Rejected articles fall off the end of a table into a small tote. Give that tote a place to stand, hung from the table's two end legs.

Datum: the near leg's inner face; "out" is measured from the legs' centre plane, away from the table.
- Legs: 40 mm square slotted profile, inner faces 490 apart, with a slot for M6 nuts down the middle of each inner face.
- Tote: its foot spans 60.5 to 292.5 out, and from 26 before the datum to 406 past it. Its underside must be 510 above the floor, so that its rim just passes under the table.
- Loaded tote: 12 kg.
- Rubber buffers to locate it: 20 mm across and 16 high, each on an M5 screw.
- People pull it out away from the table and push it back without looking. It must return to the same place.
- Indoors, 100 a year. Large sheets can't be tumbled.

The tote hangs outside the legs, so this is a bracket. I bend one 3 mm sheet into a shallow channel, 490 wide and 312.5 long, with its sides turned down 80 mm. The sides stiffen the deck and are also what bolts to the legs.

The 12 kg are centred 176.5 mm out and 190 mm from the near leg, which therefore takes 300/490 of the load: 118 x 0.1765 x 0.61 = 12.7 Nm. Two M6 screws, 44 mm apart one above the other, hold that with about 290 N each. As the tote is pulled out, its weight moves to the deck's end, 292.5 mm out: 118 x 0.2925 x 0.61 = 21 Nm, or about 480 N on each screw, which is still little for an M6.

The deck ends flush with the tote's foot. The foot overhangs the near side by 26 mm, which does no harm.

Four holes take rubber buffers: two toward the table, 300 mm apart, and one at each side. A push straight toward the table sets the tote's depth and squares it on the first two; a single one would let it stand up to 8 degrees askew. Such a push doesn't move it sideways, and without a buffer at the near side, whoever doesn't look could leave it too far that way.

The foot overhangs the near side, so that buffer stands on a tongue of the side, 40 mm wide and centred 176.5 mm out, which stays unbent and reaches 55 mm past the side, level with the deck. The buffer's middle is 40 mm before the datum, which puts its rubber 4 mm from the foot. With 1 mm at the far buffer, the tote has 5 mm of play sideways at most.

The tongue leaves a gap 46 mm wide in the side, with a 16 mm strip below it. Even if that strip alone carries the near side's share, 118 x 0.61 = 72 N, with the tote pulled to the deck's end, 139 mm out from the gap's inner edge, the 10 Nm bend it at 78 MPa, still well below the sheet's yield point. The press brake's lower tool is set with a gap of 50 mm there, as the tongue dips into it while the side is bent.

Galvanised sheet needs no paint. Its edges are brushed by hand before bending. The lower outer corners of the sides stand at knee height where people pull the tote out. Left square, they would be points of 3 mm sheet, which brushing doesn't blunt, so they are rounded to 20 mm, and so are the tongue's two corners, which are bare while the tote is out.

The part in OpenSCAD (millimetres):

```openscad
// Reject tray. z is the height above the floor. The datum, the near leg's inner face, is y = -762, and past it is +y;
// the legs' centre plane is x = -253.5, and out is toward -x.

$fn = 96;
eps = 0.01;

TABLE_X = [-300, 260];
TABLE_Y = [-912, -232];
APRON_T = 1.5;
LEG = 40;
LEG_SETBACK = 110;
APRON_X = TABLE_X[0] + 25;  // the table's left edge overhangs the reject tote's rim
TOTE_FOOT = 34;
// a low tote at the table's end: its size, and the middle of its underside
REJECT = [300, 500, 220];
REJECT_AT = [-430, -572, 510];
STAND_T = 3;
CLEARANCE_M5 = 5.5;
CLEARANCE_M6 = 6.6;

LEG_X = APRON_X + APRON_T + LEG / 2;
LEGS_Y = [TABLE_Y[0] + LEG_SETBACK + LEG / 2, TABLE_Y[1] - LEG / 2];

TRAY_X = [REJECT_AT[0] - REJECT[0] / 2 + TOTE_FOOT, LEG_X + LEG / 2];
TRAY_Y = [LEGS_Y[0] + LEG / 2, LEGS_Y[1] - LEG / 2];
TRAY_LIP = 80;
TRAY_SCREWS = [-22, 22];
TRAY_GUIDE = [for (i = [0, 1]) REJECT[i] / 2 - TOTE_FOOT + 11];
// Two buffers toward the table square the tote, and one at each side guides it; the near one gives it 3 more of play
TRAY_STOPS = [[TRAY_GUIDE[0], -150], [TRAY_GUIDE[0], 150], [0, TRAY_GUIDE[1]], [0, -TRAY_GUIDE[1] - 3]];
// the tongue carries the near buffer; its end is a half circle
TONGUE_W = 40;
TONGUE_L = 55;
CORNER_R = 20;

// An upright section from y0 to y1 and z0 to z1, with its upper corners rounded
module arch(y0, y1, z0, z1, r) {
    hull() {
        translate([y0, z0]) square([y1 - y0, 1]);
        for (y = [y0 + r, y1 - r])
            translate([y, z1 - r]) circle(r);
    }
}

// The deck and its two sides, bent at an inside radius of STAND_T
module channel() {
    bottom = REJECT_AT[2] - TRAY_LIP;
    translate([TRAY_X[0], 0, 0])
        rotate([90, 0, 90])
            linear_extrude(TRAY_X[1] - TRAY_X[0])
                difference() {
                    arch(TRAY_Y[0], TRAY_Y[1], bottom, REJECT_AT[2], 2 * STAND_T);
                    arch(TRAY_Y[0] + STAND_T, TRAY_Y[1] - STAND_T, bottom - 1, REJECT_AT[2] - STAND_T, STAND_T);
                }
}

module corner_cutter() {
    translate([TRAY_X[0], TRAY_Y[1] + 1, REJECT_AT[2] - TRAY_LIP])
        rotate([90, 0, 0])
            linear_extrude(TRAY_Y[1] - TRAY_Y[0] + 2)
                difference() {
                    translate([-eps, -eps]) square(CORNER_R + eps);
                    translate([CORNER_R, CORNER_R]) circle(CORNER_R);
                }
}

module tongue() {
    translate([REJECT_AT[0], TRAY_Y[0] + (TONGUE_W - TONGUE_L) / 2, REJECT_AT[2] - STAND_T])
        linear_extrude(STAND_T)
            hull()
                for (way = [-1, 1])
                    translate([0, way * TONGUE_L / 2]) circle(d = TONGUE_W);
}

difference() {
    union() {
        difference() {
            channel();
            // the sides' lower outer corners
            corner_cutter();
            // the gap that the tongue leaves in the side, and the bend's reliefs beside it
            translate([REJECT_AT[0], TRAY_Y[0], REJECT_AT[2]])
                cube([TONGUE_W + 2 * STAND_T, 6 * STAND_T, 2 * (TONGUE_L + 3 * STAND_T)], center = true);
        }
        // the tongue, whose inner end lies in the deck
        tongue();
    }

    // screws into the legs
    for (y = [TRAY_Y[0] + STAND_T / 2, TRAY_Y[1] - STAND_T / 2], up = TRAY_SCREWS)
        translate([LEG_X, y, REJECT_AT[2] - TRAY_LIP / 2 + up])
            rotate([90, 0, 0])
                cylinder(d = CLEARANCE_M6, h = STAND_T + 2, center = true);

    // screws of the buffers
    for (spot = TRAY_STOPS)
        translate([REJECT_AT[0] + spot[0], REJECT_AT[1] + spot[1], REJECT_AT[2] - STAND_T - 1])
            cylinder(d = CLEARANCE_M5, h = STAND_T + 2);
}
```
